One shaft must drive a left and a right wheel that share an axle line, both turning the same way. This gear sits on that shaft and drives two crown wheels, one from each side. Distances are from the axle's middle, where all pitch cones meet.

Both crown wheels have 16 teeth at 25° pressure angle and are to turn at half the shaft's speed. Their teeth have an addendum of 0.75 and a dedendum of 1.25 module, and are 0.26 module thinner than standard, besides 0.1 mm for backlash. One is module 2.5 and meshes on the positive side; the other is module 2 and meshes on the negative side. Each has a screw head at its centre that comes within 4.2 mm of the shaft's axis.

The shaft is 5 mm, with a flat 1.25 mm from its axis, and a 2 x 12 mm pin crosses it square to the flat at +20.5. Bearings stand at ±22; only their inner rings, 7.6 mm outside, may be touched.

Peak torque is 1.2 N m, all to one wheel if it is wedged. The gears run in grease. Quantity: 120 a year.

Half speed against 16 teeth means 8 teeth on each side. Two separate gears would each need their own drive and end stop, so I make them one piece, 44 mm long from bearing to bearing.

Small bevel teeth printed in filament would stand across the layers. PA12 from a powder printer avoids that and needs no cutter for two different cones. The teeth are short, with round roots, and thicker than standard, because the pinion's are the weaker. A wedged wheel still brings an estimated 41 MPa, against about 48 for the material; it has to be tested.

Between the gears the body narrows to 7.4 mm. That clears the crown wheels' screw heads by 0.5 mm and leaves 1.1 mm of wall round the 5.2 mm bore.

The shaft's flat drives the whole length, and a slot in the large gear's back takes the pin. Hubs of 7.6 mm stand out 0.4 mm at both ends, so only the bearings' inner rings are touched.

The model, in build123d:

```python
"""Double pinion."""

import math
from build123d import *

PLAY = 0.2
SHAFT_D, FLAT = 5, 1.25  # FLAT: from the axis to the flat
RING_HUB, THRUST = 7.6, 0.4  # a shoulder that bears on the inner ring only, and how far it stands out
PINION_TEETH, CROWN_TEETH, BEVEL_SHIFT, BEVEL_FORM = 8, 16, 0.15, (25, 0.9, 1.1)  # the form: pressure angle, addendum, dedendum
SMALL_SET, LARGE_SET, BEVEL_BACKLASH, PINION_EXTRA = (2.0, 0.62, 0.97), (2.5, 0.82, 1.0), 0.2, 0.12  # a pinion's tooth is so many modules thicker, its mate's thinner
WAIST_D, PINION_PIN, PINION_PIN_LONG = 7.4, 20.5, 12  # the last two: the driving pin's place on the shaft and its length
POCKET = 22
SMALL_PIN = 2
X, Y, Z = Vector(1, 0, 0), Vector(0, 1, 0), Vector(0, 0, 1)
CUT = Mode.SUBTRACT
SIDES = (1, -1)
ACROSS = {"X": (Plane.YZ, X), "Y": (Plane.XZ, Y), "Z": (Plane.XY, Z)}


def pad(sketch, axis, start, end, mode=Mode.ADD):
    plane, way = ACROSS[axis]
    extrude(Pos(way * start) * plane.location * sketch, amount=end - start, dir=way, mode=mode)


def outline(points, radius=0):
    with BuildSketch() as shape:
        area = sum(a[0] * b[1] - a[1] * b[0] for a, b in zip(points, [*points[1:], points[0]]))
        Polygon(*(points if area > 0 else points[::-1]), align=None)
        if radius:
            fillet(shape.vertices(), radius)
    return shape.sketch


def bar(width, *points):
    """A round-ended strip through the points."""
    with BuildSketch() as shape:
        for a, b in zip(points, points[1:]):
            with Locations(((a[0] + b[0]) / 2, (a[1] + b[1]) / 2)):
                SlotCenterToCenter(math.dist(a, b), width, rotation=math.degrees(math.atan2(b[1] - a[1], b[0] - a[0])))
    return shape.sketch


def spun(points, axis="Z", mode=Mode.ADD, centre=(0, 0)):
    """Revolves (radius, height) points about an axis through the centre."""
    plane, way = ACROSS[axis]
    solid = revolve(Plane.XZ * outline(points), Axis.Z, mode=Mode.PRIVATE)
    add(Plane(plane.from_local_coords(centre), x_dir=plane.x_dir, z_dir=way) * solid, mode=mode)


def countersink(d, axis, mouth, way, centre=(0, 0)):
    spun([(0, mouth), (d / 2, mouth), (0, mouth + way * d / 2)], axis, CUT, centre)


def keyed_bore(play=PLAY / 2):
    """The bore for a drive shaft, with its flat toward the second coordinate."""
    with BuildSketch() as shape:
        Circle((SHAFT_D + play) / 2)
        with Locations((0, FLAT + (SHAFT_D + play) / 2)):
            Rectangle(2 * SHAFT_D, SHAFT_D, mode=CUT)
    return shape.sketch


def flank(module, teeth, shift, backlash, form=(20, 1, 1.25)):
    """Radius and half angle of an involute tooth at its root, foot, middle and tip."""
    pressure, pitch = math.radians(form[0]), module * teeth / 2
    base, root, tip = pitch * math.cos(pressure), pitch + module * (shift - form[2]), pitch + module * (shift + form[1])
    involute = lambda r: math.tan(math.acos(base / r)) - math.acos(base / r)
    at_base = (module * (math.pi / 2 + 2 * shift * math.tan(pressure)) - backlash) / (2 * pitch) + involute(pitch)
    foot = max(base, root + 0.2 * module)
    return [(r, at_base - involute(max(r, base))) for r in (root, foot, (foot + tip) / 2, tip)]


def cone_point(module, teeth, mate, height, scale=1.0):
    """Radius and distance from the apex of a point on a bevel gear's back cone, so many modules above the pitch cone."""
    angle = math.atan2(teeth, mate)
    return scale * module * (teeth / 2 + height * math.cos(angle)), scale * module * (mate / 2 - height * math.sin(angle))


def bevel_gaps(module, teeth, mate, shift, thinner, toe, phase):
    """Cuts straight bevel teeth about Z; the apex is the origin, and a gap lies at the phase angle."""
    angle = math.atan2(teeth, mate)
    virtual = teeth / math.cos(angle)
    points = flank(module, virtual, shift, BEVEL_BACKLASH / 2 + thinner * module, BEVEL_FORM)
    points.append((points[3][0] + 0.4 * module, points[3][1]))

    def section(scale):
        def spot(k, side):
            r, half = points[k][0], side * (math.pi / virtual - points[k][1])
            radius, z = cone_point(module, teeth, mate, r * math.cos(half) / module - virtual / 2, scale)
            return Vector(radius, scale * r * math.sin(half), z)
        edges = [Edge.make_three_point_arc(spot(1, -1), spot(0, 0), spot(1, 1)), Edge.make_line(spot(4, -1), spot(4, 1))]
        for side in SIDES:
            edges += [Edge.make_three_point_arc(*(spot(k, side) for k in (1, 2, 3))), Edge.make_line(spot(3, side), spot(4, side))]
        return Wire(edges)

    gap = Solid.make_loft([section(toe - 0.06), section(1.06)], ruled=True)
    with PolarLocations(0, teeth, phase):
        add(gap, mode=CUT)


ADDENDUM, UNDER_ROOT = BEVEL_FORM[1], -BEVEL_FORM[2] - 0.1


def pinion_point(module, height, scale=1.0):
    return cone_point(module, PINION_TEETH, CROWN_TEETH, BEVEL_SHIFT + height, scale)


def bevel_pinion(module, toe, heel):
    """A pinion with the hub that bears on its bearing's inner ring."""
    rear, front, back = pinion_point(module, UNDER_ROOT, heel), pinion_point(module, UNDER_ROOT, toe), POCKET - THRUST
    with BuildPart() as gear:
        spun([(0, front[1]), front, pinion_point(module, ADDENDUM, toe), pinion_point(module, ADDENDUM, heel), rear, (rear[0], back), (RING_HUB / 2, back),
              (RING_HUB / 2, POCKET), (0, POCKET)])
        bevel_gaps(module, PINION_TEETH, CROWN_TEETH, BEVEL_SHIFT, -PINION_EXTRA, toe, 180 / PINION_TEETH)
    return gear.part


small, large = (pinion_point(module, UNDER_ROOT, toe) for module, toe, _ in (SMALL_SET, LARGE_SET))
with BuildPart() as gear:
    add(bevel_pinion(*LARGE_SET))
    add(bevel_pinion(*SMALL_SET), rotation=(180, 0, 0))
    spun([(0, -small[1]), (WAIST_D / 2, -small[1]), (WAIST_D / 2, small[1]), large, (0, large[1])])
    pad(keyed_bore(PLAY), "Z", -POCKET, POCKET, CUT)
    for side in SIDES:
        countersink(SHAFT_D + 1.2, "Z", side * POCKET, -side)
    pad(bar(SMALL_PIN + 0.1, (0, -PINION_PIN_LONG / 2 + 0.6), (0, PINION_PIN_LONG / 2 - 0.6)), "Z", PINION_PIN - SMALL_PIN / 2 - PLAY, POCKET, CUT)

result = gear.part
```
